A grease-filled tapered bearing in a robot's linkage is closed by a round cap. The joint between cap and hub needs a seal that keeps grease in and wash water out.

Datum is the bearing's axis, at the hub's milled face. That face is flat out to 154 mm diameter. The bearing sits in a 100 mm bore, chamfered to 102 at its mouth, with its outer ring 5 mm under the face. The cap's flange is 150 mm in diameter, and its hollow is 92 mm wide at the joint. Four M6 screws on a 130 mm circle hold it, the first at 45°. Hub and cap swing together, so nothing rubs. The cap must not press on the bearing. Fresh grease is pumped in through the cap. We need 400 a year.

Both faces are machined and nothing moves between them, so a flat gasket does the job. NBR stands grease, and a 2 mm sheet squeezed to about 1.7 takes up small marks in the faces.

The ring's outside is 150 mm, flush with the cap's flange. Its hole is 104 mm, so the rubber ends 1 mm outside the bore's chamfer and can't be squeezed in onto the bearing. The 1.7 mm that remains, added to the 5 mm by which the bearing's outer ring is sunk, also keeps the cap well off it.

Four 6.6 mm holes on the 130 mm circle pass the screws. Between them and the grease there is nearly 10 mm of unbroken rubber. The ring is stamped from sheet with a steel-rule die, a cheap tool that suits 400 a year.

The part in FreeCAD (millimetres):

```python
"""Cap gasket."""

import math

import FreeCAD as App
import Part
from FreeCAD import Vector


def polar(r, angle, about=(0, 0)):
    return (about[0] + r * math.cos(math.radians(angle)), about[1] + r * math.sin(math.radians(angle)))


def ring_of(count, d, first=0, about=(0, 0)):
    return [polar(d / 2, first + 360 * k / count, about) for k in range(count)]


CLEAR = {4: 4.5, 5: 5.5, 6: 6.6, 8: 9, 10: 11, 12: 13.5, 16: 17.5, 20: 22, 24: 26}
GASKET_T = 2
CAP_D = 150
CAP_SCREWS = ring_of(4, 130, 45)
ELBOW_BEARING_OD = 100

t = GASKET_T
screws = CAP_SCREWS

outline = Part.makeCylinder(CAP_D / 2, t)
opening = Part.makeCylinder(ELBOW_BEARING_OD / 2 + 2, t)
holes = [Part.makeCylinder(CLEAR[6] / 2, t, Vector(x, y, 0)) for x, y in screws]

result = outline.cut([opening] + holes)
Part.show(result)
```
